- Clicks each of twelve disc trays into its home position in a magazine. A separate lock takes the shocks.
- Datum: the discs' axis and the underside of the lowest tray; trays slide along x. Sizes in mm.
- The trays' front edges lie at y = -63, 1.4 thick, at 3.5 pitch from z = 0.
- Each edge has a notch at x = -15: 1.3 deep, 1.7 wide at its floor, with sides at 35 degrees.
- Mounting face at y = -65.7, x 9.4 to 14.6, z 0.5 to 41.5, with pilot holes for 2.2 mm screws at x = 12, z = 8 and 34.
- Free room: x -21 to 17, back to y = -70.3, except for the ledges that carry trays 2 to 12. Each is 1.45 thick, lies directly under its tray and reaches in past the tray's edge; between x = 8 and 16 it is cut back to y = -65.7.
- A tray with its disc weighs about 35 g and must not slide out under its own weight. The drive can spend 2.5 N on pulling one out.
- -30 to 80 °C, for the life of the car.
- 100,000 magazines a year.

Twelve separate springs would mean twelve fixings, so one comb of 0.4 mm stainless 301 strip does the work, stamped and bent in one die and held by two screws.

Each finger is 1.5 mm wide, with a 2 mm gap to the next, so one tray can move without its neighbours. It is free for 23.5 mm from its root to its nose. Its rate is 190,000 x 1.5 x 0.4³ / (4 x 23.5³) = 0.35 N/mm. Riding 1.3 mm out of the notch, on top of 0.8 mm of preload, therefore takes 0.74 N and stresses the root to about 430 MPa; hard spring strip bears far more.

Without the preload, the comb would not hold a tray against its own weight. The free nose would only just reach the notch's floor, and its rounded tip starts over the notch's edge at 0.87 mm of lift, where the finger would press with 0.30 N. On the 35-degree flank, with friction of 0.15, that would hold the tray with about 0.29 N; the tray and disc weigh 0.34 N. So the noses stand 0.8 mm further out, at y = -60.9 when free. They hold with about 0.56 N, and the drive has 2.5 N.

The nose has the notch's angle, so it centres the tray. The tightest inside bend is 1.6 mm, four thicknesses, to avoid cracks.

The model, in CadQuery:

```python
"""Tray spring. A comb of twelve fingers; each nose clicks into its tray's notch."""

import math
import cadquery as cq

TRAYS = 12
PITCH = 3.5
TRAY_X = 61
TRAY_Y = 63
DETENT_X = -15
DETENT = 1.3
DETENT_ANGLE = 35
PRELOAD = 0.8  # the free noses stand this far past the notches' floors
COMB_X = 12
COMB_Y = -65.7
COMB_W = 7
COMB_T = 0.4
FINGER_W = 1.5
COMB_SCREWS = (8, 34)
STACK = TRAYS * PITCH


def polar(centre, radius, angle):
    """The point at this radius and angle (in degrees) from the centre."""
    a = math.radians(angle)
    return centre[0] + radius * math.cos(a), centre[1] + radius * math.sin(a)


r, lean = 6 * COMB_T, math.radians(DETENT_ANGLE)
nose_y = DETENT + PRELOAD - TRAY_Y - COMB_T + (r - COMB_T) * (1 / math.cos(lean) - 1)
knee_x = DETENT_X + (nose_y - COMB_Y) / math.tan(lean)

# centres of the two bends, and the free end of the finger
knee = (knee_x + (r - COMB_T) * math.tan(lean / 2), COMB_Y + r - COMB_T)
nose = (DETENT_X, nose_y - (r - COMB_T) / math.cos(lean))
tip = (DETENT_X - 2.8, nose_y - 2.8 * math.tan(lean))
spine_end = COMB_X + COMB_W / 2

# the bent strip
comb = (
    cq.Workplane("XY", origin=(0, 0, 0.25))
    .moveTo(spine_end, COMB_Y)
    .lineTo(knee[0], COMB_Y)
    .tangentArcPoint(polar(knee, r - COMB_T, 270 - DETENT_ANGLE), relative=False)
    .lineTo(*polar(nose, r - COMB_T, 90 - DETENT_ANGLE))
    .tangentArcPoint(polar(nose, r - COMB_T, 90 + DETENT_ANGLE), relative=False)
    .lineTo(*tip)
    .lineTo(*polar(tip, COMB_T, 90 + DETENT_ANGLE))
    .lineTo(*polar(nose, r, 90 + DETENT_ANGLE))
    .tangentArcPoint(polar(nose, r, 90 - DETENT_ANGLE), relative=False)
    .lineTo(*polar(knee, r - 2 * COMB_T, 270 - DETENT_ANGLE))
    .tangentArcPoint((knee[0], COMB_Y + COMB_T), relative=False)
    .lineTo(spine_end, COMB_Y + COMB_T)
    .close()
    .extrude(STACK - 0.5)
)

# the gaps between the fingers
gap = cq.Workplane("XY").box(
    TRAY_X + COMB_X - COMB_W / 2,
    DETENT + PRELOAD + 1 - TRAY_Y - (COMB_Y - 1),
    PITCH - FINGER_W,
    centered=False,
)
for k in range(TRAYS):
    comb = comb.cut(gap.translate((-TRAY_X, COMB_Y - 1, k * PITCH + 0.25 + FINGER_W)))

# the screw holes
screws = (
    cq.Workplane("XZ", origin=(0, COMB_Y, 0))
    .pushPoints([(COMB_X, z) for z in COMB_SCREWS])
    .circle(2.4 / 2)
    .extrude(-COMB_T)
)

result = comb.cut(screws)
```
